The drive cabinet of a pallet vehicle is closed towards the load by this wall, one per vehicle and 60 a year. It fits inside a welded hood, between side sheets 1396 mm apart and under a top sheet 553 mm above the wall's lower edge, and is screwed with M5 to two posts 500 mm either side of the middle, at 80 and 430 mm up. A 3 kW motor and a 400 W resistor behind it need air, but fingers must stay out; pallets pass in front from 370 mm up, and four adhesive reflectors, 46 x 66 mm, go on at 490 mm, at 430 and 655 mm either side. It also needs an earth point.

One flat sheet of 2 mm DC01, laser-cut, fills the hood's back at 1396 x 553 mm and is welded in along its sides and top, which makes the open hood rigid.

Cooling air passes through 28 upright slots, 120 x 6 mm, about 200 cm² together. At 6 mm wide they keep fingers out. They lie between 190 and 310 mm up, below the passing pallets, so a standing load does not cover them. They also leave the strip for the reflectors plain.

The four post holes are 6.6 mm for M5, since a welded hood is never quite true. A 5 mm hole, 600 mm from the middle and 90 mm up, takes a flush M5 stud for the earth wire.

The part in CadQuery (millimetres):

```python
"""Drive wall.

z counts from the ground under the vehicle, so the wall's lower edge lies at z = 360; the face towards the load is y = 0.
"""

import cadquery as cq

LOOSE_M5 = 6.6  # where a welded or formed piece is screwed on
SIDES = (-1, 1)
WIDTH = 1400
SEAM_Z = 360
TOP_Z = 915
SKIN = 2
VENT_X, VENT_Z = range(-270, 271, 20), 610
POST_X = 500
POST_SCREW_Z = (440, 790)
WALL_EARTH = (600, 450)

wall = (
    cq.Workplane("XZ")
    .moveTo(0, (SEAM_Z + TOP_Z - SKIN) / 2)
    .rect(WIDTH - 2 * SKIN, TOP_Z - SKIN - SEAM_Z)
    .extrude(SKIN)
    .pushPoints([(s * POST_X, z) for s in SIDES for z in POST_SCREW_Z])
    .circle(LOOSE_M5 / 2)
    .cutBlind(SKIN)
    .pushPoints([(-WALL_EARTH[0], WALL_EARTH[1])])
    .circle(5 / 2)
    .cutBlind(SKIN)  # flush stud M5
    .pushPoints([(x, VENT_Z) for x in VENT_X])
    .slot2D(120, 6, 90)
    .cutBlind(SKIN)
)

result = wall
```
